In a pipetting workstation the press carriage rests on its ball nut through this bracket, so that the nut can draw away downward if the head meets a hand. In mm from the screw's axis, z up from the nut flange's top.
- Nut: body 22 in diameter, rising to z 27; flange 42 across. It must slide 8 down freely.
- Carriage saddle: flat face 24 behind the axis; M5 screws at x ±15, z 15 and 33 enter 9.5 deep.
- Four shoulder screws come up through the flange on a 22.6 square, with M3 threads 7 long. One diagonal pair stops the nut after 8 mm; the other carries springs.
- The stops together pull down with 1,000 N when tips are picked up.
- An M8 x 1 sensor, 22 long, on the +x side must notice the nut leaving.
- Room: x ±57, and 32 in front.
- 200 a year.

The carriage may only lie on the nut, so nothing here grips it. The bracket is a block of 44 x 48 x 40 mm with a 22.8 mm bore, 0.4 mm clear of the nut all round, and its flat underside sits on the flange. I mill it from aluminium 6061-T6 and anodise it.

Full force arrives through two M3 threads. Each carries 500 N over a cylinder 3 mm across and 7 long, 500 / 66 = 7.6 MPa, which aluminium bears without inserts. The two lie on a diagonal, so their pull stays on the screw's axis.

That pull acts 24 mm in front of the saddle. Tipping about the lower edge, the upper M5 screws take at most 1,000 x 24 / 33 / 2 = 364 N each.

The sensor's thread enters the bore from one side at z 26, just below the top of the nut's body. A drop of a few millimetres therefore clears its face.

CAD program (FreeCAD, mm):

```python
"""Nut bracket."""

import FreeCAD as App
import Part
from FreeCAD import Vector

DOWN, LEFT, AFT = Vector(0, 0, -1), Vector(-1, 0, 0), Vector(0, 1, 0)
PITCH = {3: 0.5, 4: 0.7, 5: 0.8, 6: 1, 8: 1.25}
SADDLE_Y = 58
SCREW_Y, BRACKET_W, BRACKET_H = 34, 44, 40
SENSOR_M = 8
LIFT_NUT_BODY, LIFT_NUT_LENGTH, LIFT_NUT_HOLES = 22, 27, 22.6  # SFU1204
NUT_STOP_M, NUT_STOP_THREAD = 3, 7
BRACKET_SCREW_M, BRACKET_SCREW_LENGTH, BRACKET_SCREW_GRIP = 5, 16, 6.5


def corners(a, b, u=0, v=0):
    return [(u + i * a / 2, v + j * b / 2) for i in (-1, 1) for j in (-1, 1)]


def drill(shape, spots, way, d, depth):
    """Holes that open toward way."""
    return shape.cut([Part.makeCylinder(d / 2, depth, spot, -way) for spot in spots])


def tap(shape, spots, way, m, depth):
    shape = drill(shape, spots, way, m, depth)
    return drill(shape, spots, way, m - PITCH[m], depth + 3 * PITCH[m])


depth = 2 * (SADDLE_Y - SCREW_Y)
bracket = Part.makeBox(BRACKET_W, depth, BRACKET_H, Vector(-BRACKET_W / 2, -depth / 2, 0))
bracket = bracket.cut(Part.makeCylinder(LIFT_NUT_BODY / 2 + 0.4, BRACKET_H))

bracket_screws = [Vector(x, depth / 2, z) for x, z in corners(30, 18, 0, 24)]
bracket = tap(bracket, bracket_screws, AFT, BRACKET_SCREW_M,
              BRACKET_SCREW_LENGTH - BRACKET_SCREW_GRIP + 2 * PITCH[BRACKET_SCREW_M])

nut_screws = [Vector(x, y, 0) for x, y in corners(LIFT_NUT_HOLES, LIFT_NUT_HOLES)]
bracket = tap(bracket, nut_screws, DOWN, NUT_STOP_M, NUT_STOP_THREAD + 1)

bracket = drill(bracket, [Vector(0, 0, LIFT_NUT_LENGTH - 1)], LEFT, SENSOR_M, BRACKET_W)

result = bracket.removeSplitter()
Part.show(result)
```
